A small servo tilts a drone's camera through two gears, one on each shaft. Both must be the same piece.
- Shafts: parallel, 20 mm apart, turning at equal speed in opposite directions.
- Each shaft's end: 3.68 mm in diameter, 1.8 mm long, with a flat 1.34 mm from its axis. With the camera level, both flats face the same way, one 7 degrees to each side of the line of centres.
- Axial room: 2.3 mm between the shaft's shoulder and a rib of the housing.
- Torque: 10 mN m rated, 25 peak; half a turn of travel at 90 degrees a second.
- The picture should not rock by more than a degree.
- No upkeep.
- 400,000 a year.

Equal speed over 20 mm fixes both pitch diameters at 20 mm. Module 0.8 with 25 teeth gives exactly that. At the peak, 25 mN m on a 10 mm radius is 2.5 N on a tooth, and the bending stress is 2.5 / (1.8 x 0.8 x 0.34) = 5 MPa. Acetal carries that easily and runs on itself at this slow pace, so I mould the gear in it.

The odd number of teeth matters. One tooth points away from the flat, so a gap lies on the flat's own side. With the flats turned equally to either side of the line of centres, a tooth of one gear then meets a gap of the other, and one piece serves both shafts.

The 3.6 mm bore presses onto the shaft by 0.08 mm, and its flat carries the torque. Width is 1.8 mm, the full length of the seat. The pair has 0.08 mm of backlash, about half a degree.

The part in CadQuery (millimetres):

```python
"""Tilt gear. Involute spur gear, 20 degrees; the first tooth points along +y, away from the flat."""

import math
import cadquery as cq

MODULE = 0.8
GEAR_TEETH = 25
BACKLASH = 0.08
GEAR_W = 1.8
GEAR_BORE = 3.6
GEAR_FLAT = 1.3


def polar(radius, angle):
    return radius * math.cos(math.radians(angle)), radius * math.sin(math.radians(angle))


pitch = MODULE * GEAR_TEETH / 2
base, tip, root = pitch * math.cos(math.radians(20)), pitch + MODULE, pitch - 1.25 * MODULE


def half_tooth(r):
    involute = lambda a: math.tan(a) - a
    return math.degrees((math.pi * MODULE - BACKLASH) / (4 * pitch) + involute(math.radians(20)) - involute(math.acos(min(base / r, 1))))


gear = cq.Workplane("XY")
for k in range(GEAR_TEETH):
    a = 90 + k * 360 / GEAR_TEETH
    right, left = [[polar(r, a + s * half_tooth(r)) for r in (root, base, pitch, tip)] for s in (-1, 1)]
    gear = gear.lineTo(*right[0]) if k else gear.moveTo(*right[0])
    gear = (
        gear.lineTo(*right[1])
        .threePointArc(right[2], right[3])
        .lineTo(*left[3])
        .threePointArc(left[2], left[1])
        .lineTo(*left[0])
    )
gear = gear.close().extrude(GEAR_W)

half_flat = math.sqrt((GEAR_BORE / 2) ** 2 - GEAR_FLAT**2)
bore = (
    cq.Workplane("XY", origin=(0, 0, -1))
    .moveTo(half_flat, -GEAR_FLAT)
    .threePointArc((0, GEAR_BORE / 2), (-half_flat, -GEAR_FLAT))
    .close()
    .extrude(GEAR_W + 2)
)

result = gear.cut(bore)
```
